At touchdown, a crushing cartridge inside each landing leg pushes upward with 12 kN. This part closes the top of the leg's cylinder and takes that push.

The cylinder is 60 mm in diameter and ends flush with the top of a crossbar that surrounds it. The crossbar is solid aluminium, 44 mm deep, with a flat top 74 mm wide running well past the cylinder on both sides. A load switch, 35 mm across, bears on this part from below, centred on the cylinder. Its 10 mm round socket is 22 mm long from the switch's face, and at least 8 mm of it must stand out above for the plug.

It works once, in the cold. Make ten a year.

The push has to pass sideways into the crossbar, so the cap is a short beam across the cylinder. Two M10 screws, 42 mm either side of the middle, clear the 60 mm bore and take 6 kN each.

With the load taken at the centre, the bending is 12,000 × 84 / 4 = 252 N m. The weakest section is beside the socket hole, 53 mm wide and 12 mm thick: 252,000 / 1,272 = 198 MPa. 7075-T6 carries that with more than double in hand. The 12 mm also leaves 10 mm of the socket standing out.

The socket's hole is 11 mm. The plate measures 64 × 112 mm with 20 mm corners and stays on the crossbar's flat. It is laser cut, then drilled and countersunk so that the screw heads lie flush.

CAD program (build123d, mm):

```python
"""Cylinder cap."""

import math
from collections import namedtuple
from build123d import *

def tan(angle): return math.tan(math.radians(angle))


DOWN = (0, 0, -1)
BOTH = (1, -1)
CLEAR = {3: 3.4, 4: 4.5, 5: 5.5, 6: 6.6, 8: 9, 10: 11, 12: 13.5}
Bore = namedtuple("Bore", "at way d depth through thread pitch length reamed sink counter", defaults=(True, 0, 0, 0, False, 0, None))


def plain(at, way, d, depth, through=True, counter=None):
    return Bore(at, way, d, depth, through, counter=counter)


def sunk(at, way, screw, depth):
    """A clearance hole for an ISO 10642 head."""
    return Bore(at, way, CLEAR[screw], depth, sink=2.24 * screw)


SMALL_SOCKET = 10
CAP, CAP_T, CAP_SCREW = (64, 112), 12, 42
CAP_HOLES = [plain((0, 0, CAP_T), DOWN, SMALL_SOCKET + 1, CAP_T), *[sunk((0, s * CAP_SCREW, CAP_T), DOWN, 10, CAP_T) for s in BOTH]]


def drill(holes):
    """Cuts a list of holes into the piece that is being built."""
    cutters = []
    for h in holes:
        mouth, lift = Plane(h.at, z_dir=h.way), 0.0 if h.sink or h.counter else 0.001
        cutters.append(Solid.make_cylinder(h.d / 2, h.depth + lift + 0.001 * h.through, mouth.offset(-lift)))
        if h.thread:
            cutters[-1] = cutters[-1].fuse(Solid.make_cylinder(h.thread / 2, h.length + lift + 0.001 * h.through, mouth.offset(-lift)))
        if h.sink:
            cutters[-1] = cutters[-1].fuse(Solid.make_cone(h.sink / 2, h.d / 2, (h.sink - h.d) / 2, mouth))
        if h.counter:
            cutters[-1] = cutters[-1].fuse(Solid.make_cylinder(h.counter[0] / 2, h.counter[1], mouth))
            if "pointed" in h.counter:
                cutters[-1] = cutters[-1].fuse(Solid.make_cone(h.counter[0] / 2, 0, h.counter[0] / 2 / tan(59), mouth.offset(h.counter[1])))
    for cutter in cutters:
        add(cutter, mode=Mode.SUBTRACT)


with BuildPart() as cap:
    with BuildSketch():
        RectangleRounded(*CAP, 20)
    extrude(amount=CAP_T)
    drill(CAP_HOLES)

result = cap.part
```
